- Job: a crosswise member of the welded frame inside a survey robot's plastic hull. It ties the two side rails together and carries one edge of an equipment tray.
- Datum: the tray mounts' seat, on the hull's centre line.
- Mounts: two rubber mounts, 15 mm across with M5 studs 8 mm long, 108 mm each side.
- Tray: 250 mm wide, its underside 15 mm above the seat.
- Rails: inner faces 156 mm each side, reaching from 60 to 120 mm above the seat.
- Two lengthwise gussets meet its face 34 mm each side of the middle, below the seat. Each pushes up or down with 400 N in rough driving.
- The hull's wall curves in to 166 mm from the middle at 5 mm below the seat, and to 157 mm at 27 mm below.
- Damp air; 40 a year.

The rails lie well above the seat, so the piece is a shallow U: a straight bar with an ear at each end. I cut it flat from 10 mm 6061 plate, which welds to rails and gussets of the same family and needs no bending.

The bar is 27 mm deep. With 400 N at each gusset and support near 143 mm, the middle sees 400 x 109 = 44 N m, or 36 MPa on 10 x 27 mm. That is low enough for metal softened by the gusset welds.

The ears are 26 mm wide and stand 110 mm above the seat, so 50 mm of each lies against its rail for welding. Their inner edges are 130 mm out, 5 mm clear of the tray. The lower corners are cut back to follow the hull's curve.

The M5 threads go 10 mm into the top edge, with 2.5 mm of metal on each side.

The model, in FreeCAD:

```python
"""Cross bar. x runs across the hull from its centre line, y up and z through the plate; the tray mounts' seat is at y = 410."""

import math

import FreeCAD as App
import Part
from FreeCAD import Vector

PITCH = {3: 0.5, 4: 0.7, 5: 0.8, 6: 1, 8: 1.25, 10: 1.5, 12: 1.75}
CORE = {3: 2.5, 4: 3.3, 5: 4.2, 6: 5, 8: 6.8, 10: 8.5}
RAIL_Y = 164
RAIL_T = 8
FRAME_T = 10
SEAT_Z = 410
SEAT_UNDER = 383
EAR_Y = 130
EAR_Z = 520
MOUNT_Y = 108
MOUNT_THREAD = 10
MOUNT_SEATS = [Vector(y, SEAT_Z, FRAME_T / 2) for y in (-MOUNT_Y, MOUNT_Y)]


def rounded(corners):
    """A polygon whose corners can each have a radius as a third number."""
    points = [Vector(c[0], c[1], 0) for c in corners]
    edges = []
    ends = []
    for i, corner in enumerate(corners):
        p = points[i]
        if len(corner) < 3:
            ends.append((p, p))
            edges.append(None)
            continue
        r = corner[2]
        to_last = (points[i - 1] - p).normalize()
        to_next = (points[(i + 1) % len(points)] - p).normalize()
        half = to_last.getAngle(to_next) / 2
        setback = r / math.tan(half)
        middle = p + (to_last + to_next).normalize() * (r / math.sin(half) - r)
        start, end = p + to_last * setback, p + to_next * setback
        ends.append((start, end))
        edges.append(Part.Arc(start, middle, end).toShape())
    outline = []
    for i, arc in enumerate(edges):
        outline.append(Part.LineSegment(ends[i - 1][1], ends[i][0]).toShape())
        if arc:
            outline.append(arc)
    return Part.Face(Part.Wire(outline))


def tapped(shape, places, m, depth):
    """Blind threads, drilled three pitches deeper."""
    down = Vector(0, -1, 0)
    for place in places:
        shape = shape.cut(Part.makeCylinder(m / 2, depth, place, down))
        shape = shape.cut(Part.makeCylinder(CORE[m] / 2, depth + 3 * PITCH[m], place, down))
    return shape


lower_edge = [(140, SEAT_UNDER, 10), (RAIL_Y - RAIL_T, 405, 10)]

edge = [*lower_edge, (RAIL_Y - RAIL_T, EAR_Z), (EAR_Y, EAR_Z, 4), (EAR_Y, SEAT_Z, 8)]
part = rounded(edge + [(-y, *rest) for y, *rest in edge[::-1]]).extrude(Vector(0, 0, FRAME_T))
part = tapped(part, MOUNT_SEATS, 5, MOUNT_THREAD)

result = part
Part.show(result)
```
